Design the housing that carries one stub axle of a small off-road vehicle and lets its chain be tensioned. Lengths run outward from the steel pad on which it seats.

- The pad has an 84.4 mm bore, 10 mm deep, and M10 threads 43 mm fore and aft and 39 mm above and below the bore's centre. A screw pushes the housing's edge, 70 mm from the axle, through 11 mm of travel.
- Two bearings of 62 × 16 mm start at −7 and 49. A 65 × 8 mm seal starts at 71. A wheel hub's 45 mm nose turns in the seal and reaches in to the outer bearing; its flange turns from 81 on.
- A 38 mm spacer turns on the axle inboard. The inner bearing is open and greased.
- Nothing may hang lower than 55 mm below the axle.

Bearing loads reach 14.5 kN inside and 8.2 kN outside. Mud and water surround it. 800 a year.

Both bearings need one true bore, so this is a turned piece, bored from one end. Aluminium 6061-T6 keeps it light. The barrel is 76 mm across with 7 mm of wall round the outer bearing. The inner one sits half in the flange and half in the spigot, which leaves 5.5 mm round it. The outer load bends it at the flange by 8.2 kN × 48 mm = 394 N m, only 16 MPa.

The bearings lie between a shoulder and a circlip groove, with 0.15 mm of end play. The bore then steps up to 65 mm for the seal and ends at 80, 1 mm short of the hub's flange. At the inner end a 2 mm lip with a 39 mm bore runs 0.5 mm off the spacer and keeps the grease in.

For tensioning, the spigot is only 73 mm across, so it can move 5.7 mm either way in the pad. Four milled slots give the 11 mm of travel. The flange is 140 mm across to meet the pushing screw. Two flats bring it to 102, so it reaches 51 mm below the axle.

CAD program (CadQuery, mm):

```python
"""Axle housing."""

import cadquery as cq

PAD_T = 10
BORE_FIT = 0.02  # M7 round a bearing, in aluminium
AXLE_BEARING = (30, 62, 16)  # 6206-2RS; each axle's inner bearing, beside its chain, is an NJ206 of the same sizes
GREASE_LIP = (39, 2)  # round the spacer, it keeps the NJ206's grease in the housing: bore, thick
AXLE_BEARINGS_AT = (-7, 49)
HOUSING_FLANGE = (140, 102, 9)  # across, over its two flats, thick
HOUSING_BOLTS = [(y, z) for y in (-43, 43) for z in (-39, 39)]
HOUSING_SPIGOT = 73
HOUSING_SLIDE = 11  # a screw pushes the housing along its slots and sets the chain, up to 2% of wear
HOUSING_D = 76
HOUSING_L = 80
HOUSING_CLIP = (65, 2.15)  # groove for DIN 472 62 x 2
END_PLAY = 0.15
AXLE_SEAL = (45, 65, 8)
AXLE_SEAL_AT = 71
HUB_FROM = AXLE_BEARINGS_AT[1] + AXLE_BEARING[2]


def turned(outside, inside):
    """A round piece from its outer and inner profile, both as (radius, z) in rising z."""
    return cq.Workplane("XZ").polyline([*outside, *reversed(inside)]).close().revolve(360, (0, 0, 0), (0, 1, 0))


def groove(radius, d, a, b):
    return [(radius, a), (d / 2, a), (d / 2, b), (radius, b)]


def seal_seat(seat, d, a, b):
    """The step from a bearing's bore to the wider one of a seal, which stops on it."""
    r = (d - BORE_FIT) / 2
    return [(seat, a - 0.4), (seat + 0.4, a), (r, a), (r, b - 1), (r + 0.6, b)]


def housing_bore(start, shoulder, bearings_end, seal, end):
    """For 6206 bearings between a shoulder and a circlip."""
    seat, clip = (AXLE_BEARING[1] - BORE_FIT) / 2, bearings_end + END_PLAY
    return [(seat - 4, start), (seat - 4, shoulder), (seat, shoulder), *groove(seat, HOUSING_CLIP[0], clip, clip + HOUSING_CLIP[1]), *seal_seat(seat, AXLE_SEAL[1], seal, end)]


def housing_profile():
    spigot, flange, t, barrel = HOUSING_SPIGOT / 2, HOUSING_FLANGE[0] / 2, HOUSING_FLANGE[2], HOUSING_D / 2
    lip, lip_to = GREASE_LIP[0] / 2, GREASE_LIP[1] - PAD_T
    return ([(spigot - 1, -PAD_T), (spigot, 1 - PAD_T), (spigot, 0), (flange, 0), (flange, t), (barrel, t), (barrel, HOUSING_L - 1), (barrel - 1, HOUSING_L)],
            [(lip, -PAD_T), (lip, lip_to), *housing_bore(lip_to, AXLE_BEARINGS_AT[0], HUB_FROM, AXLE_SEAL_AT, HOUSING_L)])


HOUSING_SLOT = 10.5

slots = (
    cq.Workplane("XY")
    .pushPoints(HOUSING_BOLTS)
    .slot2D(HOUSING_SLIDE + HOUSING_SLOT, HOUSING_SLOT)
    .extrude(HOUSING_FLANGE[2])
)

housing = (
    turned(*housing_profile())
    .intersect(cq.Workplane("XY").box(2 * HOUSING_FLANGE[0], HOUSING_FLANGE[1], 3 * HOUSING_L))
    .cut(slots)
)

result = housing
```
